The robot's service openings are covered by shallow steel panels that stand off the body. Each panel hangs on two spacers, which are your part; we use 240 a year.

Take the outer face of the body's side wall as zero. The wall is 2 mm sheet steel, and the spacer is fixed to it for good. The panel's inner face lies at 48 mm. The panel is 2 mm thick, with an 11 mm hole at each spacer, and is held from outside by an M8 x 20 screw over a 2 mm washer.

A panel weighs about 6 kg, so each spacer carries 30 N. Fitters take the panels off often, outdoors, in rain and dirt, and the thread must survive that.

This is a plain turned pin in S235, which can be welded to the sheet and coated along with it. It is 48 mm long, so its end face sets the panel's distance.

The diameter is 20 mm. Around the panel's 11 mm hole that leaves a ring about 4 mm wide to clamp on, and 6 mm of wall beside the M8 thread. The weight of 30 N at 48 mm makes only 1.4 N m, so the panel's seat decides the diameter, not strength.

The thread is blind and 18 mm deep. The M8 x 20 screw loses 4 mm to panel and washer and enters 16 mm, twice its diameter, which suits a thread that is used often. Because the hole does not reach the wall, no water gets through it into the body. Both ends have small chamfers.

The thread needs its own protection against rain and dirt. Coated along with the pin, it clogs; left bare, S235 rusts and seizes on the screw. So the thread is plugged during coating and then smeared with waterproof grease, which the fitters renew each time a panel comes off. They must not fill the hole: it is blind, and trapped grease can stop the screw before it clamps the panel. Thread lock does not hold in grease, so I ask the panel's designer for an M8 x 20 screw with a nylon patch against shaking loose. It is replaced when the patch is worn.

CAD program (FreeCAD, mm):

```python
"""Panel post."""

import FreeCAD as App
import Part
from FreeCAD import Vector
from math import radians, tan

SKIN = 2
SIDE_Y = 348
PANEL_Y = 398
PITCH = {3: 0.5, 4: 0.7, 5: 0.8, 6: 1, 8: 1.25, 10: 1.5, 12: 1.75, 16: 2}
Z = Vector(0, 0, 1)


def tap(body, places, way, d, depth):
    """Blind threads; the core hole runs three pitches further and ends in the drill's point."""
    core, bottom = (d - PITCH[d]) / 2, depth + 3 * PITCH[d]
    points = [(0, 0), (d / 2, 0), (d / 2, depth), (core, depth), (core, bottom), (0, bottom + core / tan(radians(59))), (0, 0)]
    profile = Part.Face(Part.makePolygon([Vector(x, 0, z) for x, z in points]))
    hole = profile.revolve(Vector(0, 0, 0), Z, 360)
    for at in places:
        body = body.cut(hole.transformed(App.Placement(at, App.Rotation(Z, way)).toMatrix()))
    return body


height = PANEL_Y - SIDE_Y - SKIN
post = Part.makeCylinder(20 / 2, height)
post = post.makeChamfer(0.5, [e for e in post.Edges if isinstance(e.Curve, Part.Circle)])
post = tap(post, [Vector(0, 0, height)], -Z, 8, 18)  # plugged during coating, then greased

result = post
Part.show(result)
```
